We need 300 a year of a cover that closes a service opening in a robot's column and carries the terminal board behind it, so that a fitter lifts both out together.

Take the middle of the opening as the datum. The opening is 78 mm wide and 200 mm high, in a flat cast face about 140 mm wide; the floor of the column lies 154 mm below the datum. The face has four M5 threads on a rectangle of 96 × 244 mm. The board, 70 × 190 mm, stands on five M4 spacers: four on a rectangle of 60 × 180 mm, and one on the centre line, 13 mm below the datum. They are screwed on from outside.

The load is only the board and the pull of its leads. Outside there is coolant mist and swarf.

A flat lid with hardly any load is a laser job: 2 mm aluminium sheet, 5052-H32, painted. No bend or weld is needed, because the column's face is flat and the spacers hold the board.

I make it 118 × 268 mm with 6 mm corners. It overlaps the opening by 20 mm at each side and 34 mm at each end, and puts the centres of the fixing holes 11 to 12 mm from its edges. Its lower edge stays 20 mm above the column's floor.

All nine holes are cut in the same pass: four of 5.5 mm for the M5 screws and five of 4.5 mm for the spacers' screws. The fifth spacer supports the board near its middle, where a fitter pushes plugs on.

Bare sheet on a cast face, with up to 244 mm between screws, would leave gaps that lead coolant mist to the board. So the lid is bedded in a 3 mm bead of non-setting, coolant-proof sealant round the opening, inside the M5 screws, with a dab under the heads of the five M4 screws. The M5 threads go through the wall outside the bead, and medium threadlocker on their screws seals them. Bead and threadlocker are renewed whenever the lid comes off. A soft gasket would not do instead, because 2 mm sheet bows between screws so far apart.

The bead closes only the lid's own joint. The column's inner wall has two open 40 mm holes, through which the link arm's crank pin is drawn, and a 60 mm hole for the leads, and mist can reach the board through all three. It can also creep in under two more 2 mm sheet lids on the same hollow, which have no seal either: one on the opposite service opening, one on the round hatch over the shoulder's axis. The column's designer is asked for a snap-in cap in each 40 mm hole, a membrane grommet in the 60 mm one and the same bead under both lids.

The part in build123d (millimetres):

```python
"""Board plate. The service plate that the terminal board comes out with, bedded in sealant round the opening."""

from functools import cache
from build123d import *

LEAD_IN = 0.5
CLEARANCE = {3: 3.4, 4: 4.5, 5: 5.5, 6: 6.6, 8: 9, 10: 11, 12: 13.5, 14: 15.5, 16: 17.5, 20: 22}
COUNTERBORE = {4: 8, 5: 10, 6: 11, 8: 15, 10: 18, 12: 20, 16: 26}
LID = 2
SERVICE_SIZE = (118, 268)
SERVICE_SCREWS = (96, 244)
BOARD_SCREWS = (60, 180)
MIDDLE_POST_Y = -13


def up(z):
    return Pos(0, 0, z)


def on(*chain):
    """Every product of the given places, each of which may be a list."""
    places = [Location()]
    for link in chain:
        places = [a * b for a in places for b in (link if isinstance(link, list) else [link])]
    return places


def spots(points):
    return [Pos(x, y) for x, y in points]


def corners(size):
    return spots((i * size[0] / 2, j * size[1] / 2) for i in (-1, 1) for j in (-1, 1))


BOARD_POSTS = corners(BOARD_SCREWS) + [Pos(0, MIDDLE_POST_Y)]


def place(tool, places, mode=Mode.SUBTRACT):
    """Cuts (or adds) a copy of the tool at each place."""
    add([at * tool for at in on(places)], mode=mode)


def turned(profile, chamfers=LEAD_IN):
    """A body of revolution about Z from (radius, z) corners; square outside corners get a lead-in."""
    points, count = [], len(profile)
    area = sum(a[0] * b[1] - b[0] * a[1] for a, b in zip(profile, [*profile[1:], profile[0]]))
    for k, corner in enumerate(profile):
        p, before, after = Vector(*corner), Vector(*profile[k - 1]), Vector(*profile[(k + 1) % count])
        u, v = p - before, after - p
        if chamfers and p.X > 0 and u.cross(v).Z * area > 0 and abs(u.dot(v)) < 1e-6 and min(u.length, v.length) > 2.5 * chamfers:
            points += [p - u.normalized() * chamfers, p + v.normalized() * chamfers]
        else:
            points.append(p)
    with BuildPart() as body:
        with BuildSketch(Plane.XZ):
            Polygon(*points[::1 if area > 0 else -1], align=None)
        revolve(axis=Axis.Z)
    return body.part


def rod(d, z0, z1, chamfers=0):
    return turned([(0, z0), (d / 2, z0), (d / 2, z1), (0, z1)], chamfers)


def rounded(size, radius):
    with BuildSketch() as sketch:
        RectangleRounded(size[0], size[1], radius)
    return sketch.sketch


def drill(places, d, depth):
    place(rod(d, -depth, 0.5), places)


def clear(places, thread, depth, sunk=0):
    """Clearance holes, counterbored `sunk` deep."""
    drill(places, CLEARANCE[thread], depth)
    if sunk:
        drill(places, COUNTERBORE[thread], sunk)


def sheet_lid(sketch, screws, thread=5):
    with BuildPart() as lid:
        extrude(sketch, amount=LID)
        clear(on(up(LID), screws), thread, LID)
    return lid.part


@cache
def make_service_plate():
    return sheet_lid(rounded(SERVICE_SIZE, 6), corners(SERVICE_SCREWS))


with BuildPart() as plate:
    add(make_service_plate())
    clear(on(up(LID), BOARD_POSTS), 4, LID)

result = plate.part
```
